A small pneumatic wheel has a rim made in two halves, which meet at the tyre's mid-plane; this is the outboard half, with the valve. It carries one bead of a 4.10/3.50-4 tyre, on a 101 mm seat with the flange's face 28 mm from the mid-plane, and it is fixed to a hub tube 40 mm in outside diameter. The tyre and its inner tube, inflated to 2 bar, must go on with hand levers after the halves are joined. The TR13 valve needs an 11.5 mm hole and must be reachable from outside. Each wheel carries 1,030 N through mud and water. Demand is 240,000 a year.

A round, thin-walled dish at 240,000 a year is a drawn part: 1.2 mm DC01, blanked, drawn twice and pierced, then MIG welded to its partner and powder coated.

Fitting the tyre decides the profile. The flange is 120 mm across, but the bead is only 101. So the middle of the rim drops into a V-shaped well. With one side of the bead in the well, the other side can be levered over the flange. The flange's edge rolls away from the tyre on a 5 mm radius, which keeps it from cutting the rubber.

The halves are joined at the bottom of the well, where their discs lie flat together. That flat is only 3 mm wide, too narrow for a resistance seam weld, so a MIG weld runs round the groove between the halves. Nearer the hub the disc steps 2.5 mm outward, so the two discs hold the hub 5 mm apart and resist tilting. The valve hole sits in the well's sloping side and points the valve about 45° outward. It is pierced after the draw, so it stays round.

The part in FreeCAD (millimetres):

```python
"""Outer rim."""

from math import radians, sin, tan

import FreeCAD as App
import Part
from FreeCAD import Vector

RIM_T, RIM_R, RIM_H, SEAT_R, HEEL_R = 1.2, 60, 28, 50.5, 3.5  # SEAT_R: the 4 inch bead seat of a 4.10/3.50-4 tyre
LIP_R, LIP_H, LIP_DRAFT = 5, 5, 5  # the flange rolls away from the tyre
WELL_X, WELL_H, WELL_R, BOSS_R, BOSS_H = 36, 14, 9, 28, 2.5  # a well for fitting the tyre
HUB_D = 40
VALVE_HOLE = 11.5
VALVE_Z = 7
KNEE_R = SEAT_R - 0.7
WELL_SLOPE = (KNEE_R - WELL_X) / WELL_H


def tand(angle):
    return tan(radians(angle))


def rim_line(start):
    """All that lies outboard of a rim half's face toward the tyre, as radius and height."""
    lip = RIM_R - LIP_H * tand(LIP_DRAFT)
    boss = (BOSS_R - 2 * BOSS_H, BOSS_H)
    points = [(start, BOSS_H), boss, (BOSS_R, 0), (WELL_X, 0), (KNEE_R, WELL_H), (SEAT_R, RIM_H), (lip, RIM_H),
              (lip + RIM_H * tand(LIP_DRAFT), 2 * RIM_H), (start, 2 * RIM_H)]
    points = [Vector(x, 0, z) for x, z in points]
    edges = []
    end = points[0]
    radii = (5, 5, WELL_R, WELL_R, HEEL_R, LIP_R)
    for before, corner, after, radius in zip(points, points[1:], points[2:], radii):
        back = (before - corner).normalize()
        ahead = (after - corner).normalize()
        half = back.getAngle(ahead) / 2
        first = corner + back * (radius / tan(half))
        middle = corner + (back + ahead).normalize() * (radius / sin(half) - radius)
        last = corner + ahead * (radius / tan(half))
        edges += [Part.LineSegment(end, first).toShape(), Part.Arc(first, middle, last).toShape()]
        end = last
    edges += Part.makePolygon([end] + points[7:] + points[:1]).Edges
    return Part.Face(Part.Wire(edges))


def make_inner_rim():
    width, height = RIM_R, RIM_H + LIP_H
    outline = rim_line(-10)
    section = outline.cut(outline.makeOffset2D(-RIM_T))
    section = section.common(Part.makeBox(width, 2, height, Vector(HUB_D / 2, -1, 0)))
    return section.Faces[0].revolve(Vector(0, 0, 0), Vector(0, 0, 1), 360)


valve_point = Vector(WELL_X + WELL_SLOPE * VALVE_Z, 0, VALVE_Z)
valve_axis = Vector(-1, 0, WELL_SLOPE).normalize()

valve_hole = Part.makeCylinder(VALVE_HOLE / 2, 4 * RIM_T, valve_point - valve_axis * (2 * RIM_T), valve_axis)

result = make_inner_rim().cut(valve_hole)
Part.show(result)
```
